This leg carries a corner of a spraying drone, and 200 are needed a year. The datum is the ground under the machine's centre, with x right and y rearward, in mm. The leg's top sits in a 16.2 mm bore at (148, -148), from z = 726 to 756, with an M4 cross bolt along x at z = 738. Clamps for 16 mm tube grip it at z = 353, 391 and, on front legs only, 411. Their 3 mm locating screws enter from the front, the right and the front. A rubber foot for 16 mm tube stands at (414, -196). Folded propellers hang at (281, -116) and (200, -83), about 60 wide, from z = 120 to 580, and the leg must pass them. A drop with a full tank puts 670 N on the foot and must leave no bend. It lives in spray and mud.

The foot stands 270 mm from the upright, so the leg is a spring in bending: 670 N x 0.27 m = 181 N·m. A tube of 16 x 0.9 mm has 153 mm³, which gives about 1,180 MPa on slippery ground. Only hardened steel comes near that. I take 42CrMo4, bend it soft, drill it, harden it to 38 HRC and paint it. It yields at about 1,050 MPa, so without grip a leg with this wall keeps a bend. Friction of 0.3 under the foot lowers the stress to about 760 MPa, but mud doesn't promise that grip. A wall of 0.9 mm is thus overloaded by about 12%, so I make it 1.5 mm, which has 227 mm³. That makes the spring 1.48 times as stiff, and it stops the same drop with up to √1.48 = 1.22 times the force: about 820 N and 220 N·m, or about 970 MPa without grip. That is about 8% below yield, so the leg springs back. A wall of 1.2 mm isn't enough: by the same sum it sees about 1,055 MPa. At 1.5 mm the leg weighs 0.49 kg, 0.18 kg more than at 0.9 mm. A drop test on a slippery floor must still confirm its strength.

The tube runs straight down to z = 310, then nearly level out to (310, -173), which takes it past the propellers, and then down to the foot. Both bends have a radius of 32 mm.

The 3.2 mm screw holes go through one wall only. The lowest and the highest lie on the neutral axis, and the middle one is on the side that a landing compresses. On a rear leg no clamp covers the highest hole, so I close it with a rubber plug, after painting and only once the two lower clamps are on, because they slide down over this hole. Without the plug, spray runs in and stands in the first bend, which lies 10 mm lower than the second, and rusts the leg where it is loaded most. What spills over stands above the foot. The plug is bought and isn't drawn below.

The part in CadQuery (millimetres):

```python
"""Right-hand leg."""

import cadquery as cq

CLEAR = {3: 3.4, 4: 4.5, 5: 5.5}
SHEET = 1.21
HUB_FLOOR = 761
FLOOR_T = SHEET
HUB_UNDER = HUB_FLOOR - FLOOR_T
KEY_HOLE_D = 3.2
LEG_D, LEG_AT, LEG_BEND_R = 16, 148, 32
LEG_WALL = 1.5  # with 0.9 or 1.2 a drop on slippery ground leaves a bend
SHOULDER_Z, KNEE, FOOT_X, FOOT_Y = 310, (310, 173, 320), 414, 196  # fore and aft they spread so far that blades laid along their arms fold past
FOOT_D = 19
LEG_SOCKET_H = 34
LEG_SEAT = 30
LEG_BOLT_DOWN = 22
BRACE_Z, RAIL_Z, CRADLE_Z = 353, 391, 411


def rod(start, way, d, length):
    """A round feature, from a point along a direction."""
    return cq.Workplane(cq.Plane(origin=start, normal=way)).circle(d / 2).extrude(length)


LEG_TOP = HUB_UNDER - LEG_SOCKET_H + LEG_SEAT


def bent_tube(points, d, wall, radius):
    points = [cq.Vector(*p) for p in points]
    path = cq.Wire.makePolygon(points).fillet(radius)
    return (
        cq.Workplane(cq.Plane(origin=points[0], normal=points[1] - points[0]))
        .circle(d / 2)
        .circle(d / 2 - wall)
        .sweep(path)
    )


def leg_path(side):
    """Centre line of a front leg: side 1 right, -1 left. Turned half round, each is a rear leg of the other side."""
    return [(side * LEG_AT, -LEG_AT, LEG_TOP), (side * LEG_AT, -LEG_AT, SHOULDER_Z), (side * KNEE[0], -KNEE[1], KNEE[2]), (side * FOOT_X, -FOOT_Y, FOOT_D / 2)]


def leg_keys(side):
    """Height and way out of the holes for the tees' key screws: on the neutral axis at brace and bearer, on the side that a landing compresses at the rail."""
    return [(BRACE_Z, (0, -1, 0)), (RAIL_Z, (side, 0, 0)), (CRADLE_Z, (0, -1, 0))]


side = 1

leg = bent_tube(leg_path(side), LEG_D, LEG_WALL, LEG_BEND_R)
leg = leg.cut(rod((side * LEG_AT - LEG_D, -LEG_AT, HUB_UNDER - LEG_BOLT_DOWN), (1, 0, 0), CLEAR[4], 2 * LEG_D))
for z, out in leg_keys(side):  # on a rear leg a rubber plug closes the highest hole
    leg = leg.cut(rod((side * LEG_AT, -LEG_AT, z), out, KEY_HOLE_D, LEG_D))

result = leg
```
